- An anchor for a cable tie, which holds a bundle of cables or hoses against a machine's frame.
- It sits where a tie cannot be threaded through the frame itself: on closed 40 mm square tubes with 3 mm walls, whose flat faces are 28 mm wide, and on 2 mm steel sheet that has to stay closed.
- Ties are up to 5 mm wide, of plastic or, near the solder pot, of stainless steel. They are threaded by hand, after the frame has been painted, and run crosswise to the bundle.
- Bundles are 6 to 26 mm thick and lie directly on the anchor, along a tube or across it.
- Load: the weight of the bundle between two ties, and the pull of a tie tightened by hand. Some anchors ride on the pot as it moves.
- Indoor air; some places are hot.
- 21 in each machine, 2,520 a year.

A tie needs a slot behind it, and a closed tube offers none. A small hat-shaped strip on the surface makes that slot without a hole in the frame.

It is 1 mm DC01, laser-cut and folded four times. Mild steel welds readily to the frame's tubes and sheets, and the bridge is painted together with them. Unlike a glued plastic base it also holds on the hot pot.

- **Slot:** 12 mm wide and 5 mm high, so a 5 mm tie goes through easily by hand, even with paint on the edges.
- **Height:** 6 mm over all, which keeps the bundle close to the frame.
- **Length:** 28 mm, lying along the bundle, which just fits a tube's flat face where the bundle crosses the tube. The tie then crosses under the bridge and straight round the cables.
- **Feet:** 7 mm at each end, for a weld on either side of the slot. The tie's pull is shared by both.
- **Width:** 8 mm.

The model, in build123d:

```python
"""Tie bridge."""

from build123d import *

def polygon(points):
    """A sketch through (x, y) or (x, y, corner radius)."""
    corners = [p[:2] for p in points]
    if sum(a[0] * b[1] - a[1] * b[0] for a, b in zip(corners, corners[1:] + corners[:1])) < 0:
        corners.reverse()
    with BuildSketch() as outline:
        Polygon(*corners, align=None)
        for x, y, r in (p for p in points if len(p) == 3):
            fillet(outline.vertices().sort_by_distance((x, y, 0))[0], r)
    return outline.sketch


def beside(path, gaps, closed=False):
    """The path moved to its left, by one gap or by one for each leg."""
    points = [Vector(*p[:2]) for p in path]
    ways = [(b - a).normalized() for a, b in zip(points, points[1:] + points[:1] * closed)]
    legs = list(zip([Vector(-w.Y, w.X) for w in ways], gaps if isinstance(gaps, list) else [gaps] * len(ways)))
    moved = []
    for k, p in enumerate(points):
        (m, a), (n, b) = legs[k - 1 if closed or k else 0], legs[min(k, len(legs) - 1)]
        turn = m.X * n.Y - m.Y * n.X
        q = p + (Vector(a * n.Y - b * m.Y, b * m.X - a * n.X) / turn if abs(turn) > 1e-9 else n * b)
        moved.append((q.X, q.Y))
    return moved


def folded(path, t):
    """Section of a sheet that lies to the left of the path. The inner radius is t, or a corner's third number."""
    near, far = [p[:2] for p in path], beside(path, t)
    for k in range(1, len(path) - 1):
        a, b, c = path[k - 1 : k + 2]
        r = b[2] if len(b) == 3 else t
        left = (b[0] - a[0]) * (c[1] - b[1]) > (b[1] - a[1]) * (c[0] - b[0])
        near[k], far[k] = (*near[k], r + t * left), (*far[k], r + t * (not left))
    return polygon(near + far[::-1])


def bent(plane, path, t, length):
    """A folded sheet, half of its length to each side of the plane."""
    extrude(plane.offset(-length / 2) * folded(path, t), length)


def hat(half, height, foot, t):
    """Path of a top-hat section that stands on z = 0."""
    return [(half + foot, t), (half, t), (half, height), (-half, height), (-half, t), (-half - foot, t)]


BRIDGE_H = 6

with BuildPart() as bridge:
    bent(Plane.YZ, hat(7, BRIDGE_H, 7, 1), 1, 8)

result = bridge.part
```
